- Holds a metal-detector coil out to one side of a drone. Distances run outward from the craft's centre.
- Root: two collars, bore 16.05, 8 long, at 38 and 78. The boom slides in from outside; a 3 mm pin at 38 stands 1 into the bore from below and is to stop it.
- Outer end: a glued socket, bore 16.5, from 320 to 390. A key 3.1 wide rises from below between 378 and 390.
- The coil must sit level, so pin and key work together.
- An aluminium stiffener, 12.7 outside, is glued inside as far as 215.
- The coil's windings begin at 318. Nothing that conducts may lie within 90 of them.
- Load: 10 N downward at 476, in a landing.
- Dew, spray and grass; 80 a year.

The outer part of this tube lies among the windings, so the whole boom is phenolic laminate, which doesn't conduct.

The collars ask for 16 mm outside. A 13 mm bore leaves 0.15 mm of glue all round the stiffener and a wall of 1.5 mm. The laminate works hardest where the stiffener ends, at 215: 10 × (476 - 215) = 2,610 N mm on 227 mm³ is 11.5 MPa, low for this material. Nearer the root the aluminium takes most of the bending.

The tube is sawn to 358 mm, from 32 to 390, and so fills the socket to its end.

A 3.2 mm notch is cut in from each end, one for the pin and one for the key. Both are in the underside and cut on one line, so the coil comes out level without any adjustment. At the root the end of the notch is also the stop.

The model, in FreeCAD:

```python
"""Boom."""

import FreeCAD as App
import Part
from FreeCAD import Vector

TUBE_D, TUBE_BORE = 16, 13
DOWEL_HOLE = 3.2
BOOM_FROM, BOOM_TO, BOOM_CLAMPS = 32, 390, (38, 78)
BOOM_DOWEL = BOOM_CLAMPS[0]
BOOM_KEY = 378
BOOM_NOTCHES = [(BOOM_DOWEL, BOOM_FROM), (BOOM_KEY, BOOM_TO)]
start = BOOM_FROM
end = BOOM_TO
notches = BOOM_NOTCHES

base = Vector(start, 0, 0)
axis = Vector(1, 0, 0)
piece = Part.makeCylinder(TUBE_D / 2, end - start, base, axis)
piece = piece.cut(Part.makeCylinder(TUBE_BORE / 2, end - start, base, axis))

r = DOWEL_HOLE / 2
for x, mouth in notches:
    outside = 2 * mouth - x
    tip = x + r if x > mouth else x - r
    a = Vector(outside, -r, 0)
    b = Vector(x, -r, 0)
    c = Vector(x, r, 0)
    d = Vector(outside, r, 0)
    profile = Part.Wire([
        Part.LineSegment(a, b).toShape(),
        Part.Arc(b, Vector(tip, 0, 0), c).toShape(),
        Part.LineSegment(c, d).toShape(),
        Part.LineSegment(d, a).toShape(),
    ])
    piece = piece.cut(Part.Face(profile).extrude(Vector(0, 0, -TUBE_D)))

result = piece.removeSplitter()
Part.show(result)
```
